When a robot slews too far, a lug on its turning part strikes an upright steel pin, 46 mm across and 118 mm long, which bends sideways and is then replaced; this part holds the pin on the robot's fixed base. The seat is a machined pad, 154 mm radially by 228 mm across, its middle 23 mm from the screws' centre toward the slewing axis, with four M12 threads at (±32, ±92) mm and two 12 mm dowels at (0, ±92) mm, and the pin's axis is 45 mm from that pattern's centre toward the slewing axis. The lug passes 94 to 114 mm above the pad and pushes with 118 kN from either side; the holder has to outlast the pin, and 300 a year are made.

The holder must survive a blow that bends the pin, so it is ductile iron, which yields before it cracks. Its ribbed shape suits sand casting: it draws straight off its foot, without cores.

A boss 96 mm across and 48 mm high grips the pin over its full height. That leaves 46 mm of free pin under the lug to bend. The two inner ribs stop at 42 mm to give the pin room, while the two outer ones rise to 62 mm, still 32 mm under the lug.

118 kN at 94 mm tips the foot with 11.1 kN m. On a foot 224 mm wide the two screws on the lifted side hold about 27 kN each. The dowels take the shear; so that both bear, their holes are reamed through holder and base together, and the two stay a pair.

The pin's bore goes right through, and one M6 set screw holds the pin. The pad shuts the bore's lower end, so to change a bent pin the holder is unscrewed from the base, and the pin is driven out upward from the foot. Screw heads sit on spot faces in the 16 mm foot.

The part in build123d (millimetres):

```python
"""Stop."""

from collections import namedtuple
from functools import cache
from build123d import *

DRAFT, STOCK, LEAD_IN = 1.5, 3, 0.8  # of the castings; machining stock; chamfer at a seat's mouth
CORD, GROOVE_WIDE, GROOVE_DEEP = 3, 3.97, 2.3  # of every O-ring: squeezed 23%, its groove filled to 77%
SPOT_FACE = (24, 2)  # under the head of an M12 screw on a casting: diameter and depth
PITCH = {3: 0.5, 4: 0.7, 5: 0.8, 6: 1, 8: 1.25, 10: 1.5, 12: 1.75, 16: 2, 20: 2.5}
TAP_DRILL = {3: 2.5, 4: 3.3, 5: 4.2, 6: 5, 8: 6.8, 10: 8.5, 12: 10.2, 16: 14, 20: 17.5}
CLEAR = {3: 3.4, 4: 4.5, 5: 5.5, 6: 6.6, 8: 9, 10: 11, 12: 13.5, 16: 17.5, 20: 22}
BOX_HIGH = 230
STOP_X = 375
STOP_PIN_X = 330
STOP_PIN_D = 46
STOP_BOSS_HIGH = 48
STOP_BOSS_R = 48
STOP_FOOT = 16
X, Y, Z = Vector(1, 0, 0), Vector(0, 1, 0), Vector(0, 0, 1)
SUBTRACT = Mode.SUBTRACT


def outline(nodes):
    """A face through corners (x, y), rounded corners (x, y, radius) and arcs ("via", x, y)."""
    points = [node[1:] if node[0] == "via" else node[:2] for node in nodes]
    if sum(a[0] * b[1] - a[1] * b[0] for a, b in zip(points, points[1:] + points[:1])) < 0:
        nodes = nodes[::-1]
    edges, count = [], len(nodes)
    for k, node in enumerate(nodes):
        after = nodes[(k + 1) % count]
        if node[0] == "via":
            edges.append(Edge.make_three_point_arc(nodes[k - 1][:2], node[1:], after[:2]))
        elif after[0] != "via":
            edges.append(Edge.make_line(node[:2], after[:2]))
    face = Face(Wire(edges))
    for x, y, radius in (node for node in nodes if len(node) == 3 and node[0] != "via"):
        face = face.fillet_2d(radius, [face.vertices().sort_by_distance((x, y, 0))[0]])
    return face


def oblong(x0, y0, x1, y1, radius=0):
    return outline([(x, y, radius) if radius else (x, y) for x, y in ((x0, y0), (x1, y0), (x1, y1), (x0, y1))])


def round_face(d, at=(0, 0)):
    return Face(Wire.make_circle(d / 2, Plane((*at, 0))))


def slab(face, z0, z1, edge=0, draft=DRAFT, on=Plane.XY):
    """The face drawn from z0 to z1 of a plane; it narrows by the draft, and its far edge is rounded."""
    high = Z * abs(z1 - z0)
    solid = Solid.extrude_taper(face, high, draft) if draft else Solid.extrude(face, high)
    if edge:
        solid = solid.fillet(edge, solid.faces().filter_by(Axis.Z).sort_by(Axis.Z)[-1].edges())
    return (solid if z1 > z0 else solid.mirror(Plane.XY)).moved(on.location * Pos(0, 0, z0))


def facing(at, way):
    """The place at a point whose z runs along a direction."""
    return Plane(origin=at, z_dir=way, x_dir=X if abs(Vector(way).normalized().X) < 0.9 else Y).location


def spun(profile, at=(0, 0, 0), way=Z):
    """A profile of (radius, height) nodes, revolved."""
    return Solid.revolve(outline(profile).moved(Rot(90, 0, 0)), 360, Axis.Z).moved(facing(at, way))


def block(x0, y0, z0, x1, y1, z1):
    return Solid.make_box(abs(x1 - x0), abs(y1 - y0), abs(z1 - z0), Plane((min(x0, x1), min(y0, y1), min(z0, z1))))


def quarters(x, y, z=0, at=(0, 0)):
    return [Vector(at[0] + i * x, at[1] + j * y, z) for i, j in ((1, 1), (-1, 1), (-1, -1), (1, -1))]


Holes = namedtuple("Holes", "points into d deep kind sink fine cone", defaults=("plain", None, None, None))
Seat = namedtuple("Seat", "at up d deep cored fit", defaults=(0, False))
Flat = namedtuple("Flat", "at up long wide deep")
Groove = namedtuple("Groove", "at up bore")


def tapped(points, into, size, deep, through=False):
    return Holes([Vector(p) for p in points], into, size, deep, "tapped through" if through else "tapped")


def drilled(points, into, d, deep, sink=None):
    return Holes([Vector(p) for p in points], into, d, deep, "plain", sink)


def reamed(points, into, d, deep):
    return Holes([Vector(p) for p in points], into, d, deep, "reamed")


def ring(bore, outer, z0, z1):
    return spun([(bore / 2, z0), (outer / 2, z0), (outer / 2, z1), (bore / 2, z1)])


def tap_drill(holes):
    return holes.d - holes.fine if holes.fine else TAP_DRILL[holes.d]


def pilot_depth(holes):
    return holes.deep + 3 * (holes.fine or PITCH[holes.d]) * (holes.kind == "tapped") if "tapped" in holes.kind else holes.deep


def cut(features):
    """Takes a table of seats, flats, grooves and holes out of the piece that is being built. Threads are plain."""
    tools = []
    for f in features.values():
        if isinstance(f, Seat):
            r, lead = f.d / 2, LEAD_IN * f.fit
            mouth = [(r, f.deep - lead), (r + lead, f.deep)] if lead else [(r, f.deep)]
            tools.append(spun([(0, 0), (r, 0), *mouth, (0, f.deep)], f.at, f.up))
        elif isinstance(f, Flat):
            tools.append(block(-f.long / 2, -f.wide / 2, 0, f.long / 2, f.wide / 2, f.deep).moved(facing(f.at, f.up)))
        elif isinstance(f, Groove):
            tools.append(ring(f.bore + CORD - GROOVE_WIDE, f.bore + CORD + GROOVE_WIDE, -GROOVE_DEEP, 0).moved(facing(f.at, f.up)))
        else:
            steps = [(f.sink[0] / 2, -2), (f.sink[0] / 2, f.sink[1]), (f.d / 2, f.sink[1])] if f.sink else [(f.cone / 2, 0), (f.d / 2, (f.cone - f.d) / 2)] if f.cone else [(f.d / 2, 0)]
            steps += [(f.d / 2, f.deep)] + [(tap_drill(f) / 2, z) for z in (f.deep, pilot_depth(f))] if f.kind == "tapped" else [(f.d / 2, f.deep)]
            tools += [spun([(0, steps[0][1]), *steps, (0, steps[-1][1])], p, f.into) for p in f.points]
    add(tools, mode=SUBTRACT)


STOP_DOWELS = [Vector(STOP_X, y, BOX_HIGH) for y in (-92, 92)]


@cache
def stop_casting():
    """A ribbed shoe for the pin that the turning part's lug meets, about 7 degrees past each end of the slewing range.
    The origin is the screw pattern's centre on the pad, and -x points to the slewing axis."""
    with BuildPart() as stop:
        add(slab(oblong(-98, -112, 52, 112, 10), -STOCK, STOP_FOOT, 3))
        add(slab(round_face(2 * STOP_BOSS_R, (STOP_PIN_X - STOP_X, 0)), 10, STOP_BOSS_HIGH, 4))
        for y in range(-66, 67, 44):
            high = 62 if abs(y) > STOP_PIN_D else STOP_BOSS_HIGH - 6  # the inner ribs leave the pin room to bend
            add(slab(outline([(-50, y - 8, 3), (45, y - 8, 3), (45, y + 8, 3), (-50, y + 8, 3)]), 10, high, 0, 2) & slab(outline([(-55, 0), (50, 0), (0, 62), (-55, 62)]), -80, 80, 0, 0, Plane.XZ))
        add(slab(oblong(-47, -70, -24, 70, 4), 10, STOP_BOSS_HIGH - 3, 3))
    return stop.part


STOP = {"foot": Flat((-23, 0, 0), -Z, 162, 240, STOCK + 0.5), "pin": Seat((STOP_PIN_X - STOP_X, 0, STOP_BOSS_HIGH + 0.5), -Z, STOP_PIN_D, STOP_BOSS_HIGH + 0.5, 0, True),
        "screws": drilled(quarters(32, 92, STOP_FOOT), -Z, CLEAR[12], STOP_FOOT, SPOT_FACE), "dowels": reamed([(0, p.Y, STOP_FOOT) for p in STOP_DOWELS], -Z, 12, STOP_FOOT),
        "set screw": tapped([(STOP_PIN_X - STOP_X - STOP_BOSS_R, 0, 28)], X, 6, STOP_BOSS_R - STOP_PIN_D / 2 + 0.5, True)}
blank = stop_casting()
features = STOP

with BuildPart() as piece:
    add(blank)
    cut(features)

result = piece.part
```
